A carer steers and pushes a power wheelchair by two handles that point straight back from its backrest. We need the core of one handle, 800 a year. It starts on the rear face of a 25 mm square steel tube, whose corners are rounded to 3 mm. A bought rubber-like grip is stretched over it: the grip fits 22 mm round bar, is 88 mm long and bottoms after 84 mm. Leave at least 10 mm free between the grip and the backrest's tube. Carers lean on handles, so take 500 N downwards at the very end.

The grip fixes the outside at 22 mm, which leaves wall and length to choose. Length is the grip's 84 mm of depth plus 14 mm at the root, 98 mm in all. The bare root keeps the soft grip off the weld bead.

I use S355 round tube with a 1.5 mm wall. With 500 N at the end, the root carries 49 N m on a section modulus of 464 mm³, or 106 MPa, about a third of yield. Solid bar would be far heavier for strength nobody needs.

Both ends are sawn square. One is welded all round to the rear face, and the grip closes the other, so the tube needs no plug. That face is flat for only 19 mm between its rounded corners, so the 22 mm tube stands off it by up to 0.4 mm at either side, which the weld bridges. It is powder-coated with the backrest before the grip goes on.

The model, in CadQuery:

```python
"""Push handle."""

import cadquery as cq

THIN_WALL = 1.5
HANDLE_D = 22
HANDLE_L = 98
length = HANDLE_L
d = HANDLE_D
wall = THIN_WALL

result = cq.Workplane("XY").circle(d / 2).circle(d / 2 - wall).extrude(length)
```
